- Hinge pin for the arms that carry a robotic mower's cutting deck.
- One pin crosses a hollow glass-filled nylon block, 64 mm wide, through both side walls. These are 3.5 mm thick at the least and must turn on the pin.
- On either side of the block sits a nylon arm, 12 mm thick. The arms' inner faces are 64.6 mm apart, and they must turn together with the pin.
- There are 8 mm free beyond each arm's outer face.
- Worst load: 340 N across the pin, shared by the two walls, when the deck strikes an obstacle.
- It swings through about 35 degrees, rarely, among wet clippings and without grease.
- Fitted from one side; removable for repair.
- 240,000 a year.

Strength doesn't set the diameter here; the plastic does. Each wall carries 170 N on 3.5 mm of length, so an 8 mm pin presses with 170 / (8 × 3.5) = 6.1 MPa. A 4 mm pin would double that and wear the bores.

The arms span 88.6 mm over their outer faces. I put 89 mm between the head and the far groove, so the stack has 0.4 mm of play. The head is 12 mm across and 2.6 mm thick. The groove, 7 mm in diameter, takes a standard DIN 6799 clip, which comes off with a screwdriver. Head and tail both stay within 4 mm of the arms.

At 240,000 a year the pin is headed from wire in one blow, and its groove is rolled, so nothing is turned away. Stainless 304 heads well and needs no coating that the turning walls would rub off. The shank is plain, and the arms' slightly smaller bores grip it.

The part in FreeCAD (millimetres):

```python
"""Arm pin. The underside of its head lies on z = 0; the groove takes a DIN 6799 clip."""

import FreeCAD as App
import Part
from FreeCAD import Vector

COLUMN = (-244, -92, 32)
ARM_W = 12
PIN_D = 8
ARM_Y = COLUMN[2] + 0.3
PIN_L = 2 * (ARM_Y + ARM_W + 0.2)


def rounded(shape, z, radius):
    """The shape with its circular edge at height z filleted."""
    return shape.makeFillet(radius, [e for e in shape.Edges if abs(e.CenterOfMass.z - z) < 1e-4])


PIN_GROOVE, PIN_GROOVE_D = (PIN_L, PIN_L + 0.95), 7

r, (g0, g1) = PIN_D / 2, PIN_GROOVE
head = Part.makeCylinder(6, 2.6, Vector(0, 0, -2.6))
head = rounded(rounded(head, -2.6, 0.6), 0, 0.3)
shank = Part.makeCylinder(r, g0)
groove = Part.makeCylinder(PIN_GROOVE_D / 2, g1 - g0, Vector(0, 0, g0))
end = rounded(Part.makeCylinder(r, 2.5, Vector(0, 0, g1)), g1 + 2.5, 0.6)
pin = head.multiFuse([shank, groove, end]).removeSplitter()

result = pin
Part.show(result)
```
